- End plate of a robot's thigh. It holds the gear that twists the thigh about its own length, and passes its torque to two side plates.
- Datum: the gear's axis, heights upward, mm.
- Gear: a 22 mm spigot, six M3 screws on a 54 circle, the first 30° from straight down.
- Side plates, each 5 thick, butt against the back, centred 26.5 each side. Their end threads are M3, 22 above and below the axis, for cap screws of grade 12.9. At the axis each has a notch of 5 radius in its end, for the head of a gear screw that stands on this plate's back.
- A motor behind has two screws 33.7 below the axis, 11 each side. A straight key must reach them past this plate.
- Home switch, M5 x 0.5: 30 above the axis and 20 to the side away from the belts. Half of the legs have their belts on the left, half on the right.
- Peak torque 60 N m. The standing leg also bends the thigh upward here with 30 N m: 295 N at the foot, 102 outward of the plate's back. The thigh then rises outward at 52°, so the same load pulls it off this plate with 232 N and pushes it upward across the plate with 182 N. Twelve a year, indoors.

Torque enters through a ring of six screws and leaves through four at the corners. Those four lie 34.4 mm from the axis, so 60 N m puts 436 N on each, which the clamped joint holds by friction: an M3 screw of grade 12.9 clamps with about 3.6 kN, good for 540 N at a friction of 0.15. The leg's 30 N m pulls the two lower corner screws, 44 mm from the upper ones, with 341 N each, and the pull along the thigh adds 58 N: 399 N. That leaves these two 480 N of friction each, against 471 N when the push across the plate is added to the torque; the upper two hold more. The lower two stand 13 mm outside the nearest gear screws, which bends a strip some 15 mm wide to about 83 MPa, and 7075-T6 yields near 500. A flat 5 mm plate of 7075 is enough. I mill it, because the gear's bore is reamed and the outline is not a simple one.

The plate is 62 mm wide, which leaves 2.8 mm of metal outside the corner holes. Its lower edge is 30.5 mm below the axis in the middle and slopes up to each side. At the motor screws it has risen to about 29 mm, so the key passes underneath and the motor can be loosened with the thigh assembled. The top edge is carried up to 36 mm for the home switch.

I tap the switch's thread on both sides of the middle. One is always spare, but the same plate then serves left and right belts.

The part in build123d (millimetres):

```python
"""Thigh bulkhead. The link plate of the pitch drive; x points down. A key passes under it to the pitch motor's screws. The home switch takes the hole away from the belts."""

import math
from collections import namedtuple
from build123d import *

PITCH = {3: 0.5, 4: 0.7, 5: 0.8, 6: 1, 8: 1.25}  # ISO 261, coarse
CLEAR = {3: 3.4, 4: 4.5, 5: 5.5, 6: 6.6}  # ISO 273, medium
PLATE = 5
Ring = namedtuple("Ring", "bore d circle race out_circle out_m tilt grams")
RING_17 = Ring(10, 62, 56, 42.5, 27, 5, 64, (110, 110))
Gear = namedtuple("Gear", "d circle screws pilot cover spline cup_d cup boss_d cup_bore cup_circle ring stand_off grams")
SIZE_17 = Gear(60, 54, 6, 48, 6, 6.5, 43, 20, 27, 10, 19, RING_17, 2, (80, 20, 45))
COVER_BOSS = 22
SENSOR_D = 5
SENSOR_PITCH = 0.5
PITCH_SENSOR = (20, 30)
THIGH_IN = 24
BULKHEAD_HALF, THIGH_END_SCREW = 31, 22
Y = Vector(0, 1, 0)
Z = Vector(0, 0, 1)
ON_BASE = (Align.CENTER, Align.CENTER, Align.MIN)
Drilling = namedtuple("Drilling", "kind at along d depth pitch")
hole_table = []  # every drilled, reamed and tapped hole, as it is modelled


def polar(r, angle, x=0, y=0):
    return x + r * math.cos(math.radians(angle)), y + r * math.sin(math.radians(angle))


def ring_of(d, count, start=0, x=0, y=0):
    return [polar(d / 2, start + 360 * k / count, x, y) for k in range(count)]


def corners(x, y):
    return [(i * x, j * y) for i in (-1, 1) for j in (-1, 1)]


def at_z(points, z):
    return [(x, y, z) for x, y in points]


def stack_holes(g, turn=0, x=0, y=0):
    return ring_of(g.circle, g.screws, turn + 180 / g.screws, x, y)


def sink(points, d, depth, along=-Z):
    with Locations(*[Plane(p, z_dir=along) for p in points]):
        Cylinder(d / 2, depth, align=ON_BASE, mode=Mode.SUBTRACT)


def drill(points, d, depth, along=-Z, kind="drill", pitch=None):
    """Holes from these points; kind: drill, ream, counterbore or tap (through)."""
    sink(points, d, depth, along)
    hole_table.extend(Drilling(kind, Vector(p), along, d, depth, pitch or PITCH.get(d)) for p in points)


def wrapped(circles):
    """A face whose edge runs anticlockwise round circles (x, y, r); r = 0 is a corner, and a negative r a hollow."""
    runs = []
    for a, b in zip(circles, circles[1:] + circles[:1]):
        heading = math.degrees(math.atan2(b[1] - a[1], b[0] - a[0]) - math.asin((b[2] - a[2]) / math.dist(a[:2], b[:2])))
        runs.append((polar(a[2], heading - 90, *a[:2]), polar(b[2], heading - 90, *b[:2]), heading))
    with BuildSketch() as sketch:
        with BuildLine():
            for circle, before, run in zip(circles, runs[-1:] + runs, runs):
                if circle[2]:
                    TangentArc(before[1], run[0], tangent=polar(1, before[2]))
                Line(*run[:2])
        make_face()
    face = sketch.face()
    return face if face.normal_at().Z > 0 else -face


def gear_seat(g, turn=0, x=0, y=0):
    """The pilot bore and the screw holes of a drive, in its link plate."""
    drill([(x, y, PLATE)], COVER_BOSS, PLATE, kind="ream")
    drill(at_z(stack_holes(g, turn, x, y), PLATE), CLEAR[3], PLATE)


def pair(middle, offset):
    """Two points, each side of the middle."""
    return [tuple(Vector(middle) + offset * s) for s in (-1, 1)]


THIGH_END_SCREWS = corners(THIGH_END_SCREW, THIGH_IN + PLATE / 2)

side, (across, up) = BULKHEAD_HALF - 5, PITCH_SENSOR
with BuildPart() as plate:
    with BuildSketch():
        add(wrapped([(THIGH_END_SCREW, -side, 5), (0, 0, SIZE_17.d / 2 + 0.5), (THIGH_END_SCREW, side, 5), (-THIGH_END_SCREW, side, 5), (-up, across, 6), (-up, -across, 6), (-THIGH_END_SCREW, -side, 5)]))
    extrude(amount=PLATE)
    gear_seat(SIZE_17)
    drill(at_z(THIGH_END_SCREWS, PLATE), CLEAR[3], PLATE)
    drill(pair((-up, 0, PLATE), Y * across), SENSOR_D, PLATE, kind="tap", pitch=SENSOR_PITCH)

result = plate.part
```
